A rack power strip's steel channel is open at the top and at both ends, and has mains inside. Design what closes it. The channel is 434.4 mm wide, 92 mm deep and 41.5 mm high; take the middle of its front face, at the underside, as datum. Its two top lips have M3 threads at x = -200, 0 and 200 mm, in rows 11.5 and 85 mm back. Rack ears 1.5 mm thick stick out sideways flush with the front face.

The closed case has to pass between posts 450 mm apart and stay below 43.5 mm, with nothing standing proud, as other equipment slides in right above. An earth lead with an M4 ring comes up to x = 184, 70 mm back, and must be fixed there from inside. The rack is indoors, at up to 40 °C. Yearly need: 30,000.

A top with two end flaps closes all three openings in one piece: 1.2 mm DC01 steel from a progressive die, powder coated, with the earth point masked.

The flaps stand 0.6 mm off the channel's ends, so the cover drops on without scraping the coat, and the case comes to 438 mm wide. They stop 0.3 mm above the underside, and their lower corners are broken by 1.5 mm. The front edge starts 2.1 mm back, which leaves 0.6 mm behind the ears.

The top ends at 42.7 mm. Six countersinks 6.3 mm wide take the screw heads flush. Each narrows to a 4.6 mm hole over 0.85 mm of depth, which leaves a 0.35 mm land instead of a knife edge. The screws must have undercut heads, 1 mm high: an ordinary M3 countersunk head is 1.65 mm high, and would strike the lip under the 1.2 mm sheet and stand about 0.45 mm proud. A 4 mm hole at (184, 70) takes a clinched M4 stud with a flush head, so the earth lead is fixed from inside.

The model, in CadQuery:

```python
"""Cover."""

import cadquery as cq

WIDTH, DEPTH, HEIGHT = 438, 92, 42.7
SHEET = 1.5
COVER_T = 1.2
COVER_R = 0.6
CHASSIS_H = HEIGHT - COVER_T
COVER_Y = SHEET + 0.6
FLAP, FLAP_CORNER = HEIGHT - 0.3, 1.5  # the flaps' lower corners are broken
SCREW_PITCH = 200
SCREW_ROWS = (11.5, DEPTH - 7)
SCREWS = [(k * SCREW_PITCH, y) for y in SCREW_ROWS for k in (-1, 0, 1)]
HEAD_D = 6.3
SINK_HOLE = 4.6
STUD_D = 4
COVER_STUD = (184, 70)

# top and two end flaps
inside = (
    cq.Workplane("XY", origin=(0, COVER_Y, 0))
    .box(WIDTH - 2 * COVER_T, DEPTH - COVER_Y, CHASSIS_H, centered=(True, False, False))
    .edges("|Y and >Z")
    .fillet(COVER_R)
)
cover = (
    cq.Workplane("XY", origin=(0, COVER_Y, HEIGHT - FLAP))
    .box(WIDTH, DEPTH - COVER_Y, FLAP, centered=(True, False, False))
    .edges("|Y and >Z")
    .fillet(COVER_R + COVER_T)
    .cut(inside)
)
cover = cover.edges("|X").edges("<Z").chamfer(FLAP_CORNER)
cover = (
    cover.faces(">Z")
    .workplane(origin=(0, 0, HEIGHT))
    .pushPoints(SCREWS)
    .cskHole(SINK_HOLE, HEAD_D, 90)
)
cover = (
    cover.faces(">Z")
    .workplane(origin=(0, 0, HEIGHT))
    .pushPoints([COVER_STUD])
    .hole(STUD_D)
)

result = cover
```
